When an instrument's clear lid swings through 83°, a gas strut at its right end acts on it through this part, which sits on the flat inner face of the lid's 14 mm thick back. Two M3 screws come through that face 10.5 mm from the hinge pin's axis, 123 and 153 mm from the lid's middle, and project 4.5 mm; the strut's eye turns about an M4 screw parallel to the pin, 12.25 mm off the face and 4 mm beyond the pin's axis, on the side away from the M3 screws. The eye's spacer ends 185 mm from the middle and the eye's centre is at 194 mm, where the strut may pull with 160 N, aslant toward the face, if the lid is forced open; 200 are needed a year.

The strut's pivot lies past the edge of the lid's back, so the part needs a foot on the face and an ear that reaches out over the hinge. I mill both from one piece of 6061-T6 bar: at 200 a year that needs no tool, and no joint lies between ear and foot.

The foot is 68 × 12 × 6 mm and is tapped for the two M3 screws, so it needs no nuts. The ear is 7 mm thick, which gives the M4 screw a useful length of thread, and its outer face is the spacer's seat at 185 mm.

The foot is weakest at its outer screw, 41 mm from the eye's centre: with the whole pull across it, 160 × 41 / 142 mm³ is 46 MPa; the part of the pull that is square to the face presses the foot onto the lid. Where ear and foot meet, over 12 × 7 mm, the eye lies 12.5 mm outside the ear's middle and 14 mm from the foot's middle line, so a pull square to the face bends the section both ways: 160 × 12.5 / 98 mm³ + 160 × 14 / 168 mm³ + 160 / 84 mm² is 36 MPa. Both stay far below the alloy's yield.

CAD program (FreeCAD, mm):

```python
"""Right strut bracket."""

import FreeCAD as App
import Part
from FreeCAD import Vector

BACK_T = 14
LEAF_T, HINGE_L, HINGE_X, HINGE_SCREWS = 1.5, 50, 138, 15
MOVING_LEAF_HOLE = 10.5
STRUT_X = 194
STRUT_HEAD = (-4, 27)
STRUT_EYE = 8
BUSH_L = 5
BRACKET_FOOT_T = 6
BRACKET_EAR_T = 7

BRACKET_X = STRUT_X - STRUT_EYE / 2 - BUSH_L
side = -1

near, far, tail = 4, 16, HINGE_X - HINGE_L / 2 + 4
x, z = STRUT_HEAD[0], STRUT_HEAD[1] - LEAF_T / 2 - BACK_T
r = z - BRACKET_FOOT_T

foot = Part.makeBox(far - near, BRACKET_X - tail, BRACKET_FOOT_T,
                    Vector(near, min(side * tail, side * BRACKET_X), 0))

corners = [(far, z - r), (near + 2, z + r), (x - r, z + r), (x - r, z - r)]
points = [Vector(cx, side * BRACKET_X, cz) for cx, cz in corners]
ear = Part.Face(Part.makePolygon(points + points[:1])).extrude(Vector(0, -side * BRACKET_EAR_T, 0))
# every corner but the one at the foot's outer edge
ear = ear.makeFillet(6, [e for e in ear.Edges
                         if e.BoundBox.YLength > 1 and e.CenterOfMass.x < far - 1])

p = foot.fuse(ear).removeSplitter()

holes = [Part.makeCylinder(3 / 2, BRACKET_FOOT_T, Vector(MOVING_LEAF_HOLE, side * HINGE_X + d, 0))
         for d in (-HINGE_SCREWS, HINGE_SCREWS)]
holes.append(Part.makeCylinder(4 / 2, BRACKET_EAR_T, Vector(x, side * BRACKET_X, z), Vector(0, -side, 0)))

result = p.cut(holes)
Part.show(result)
```
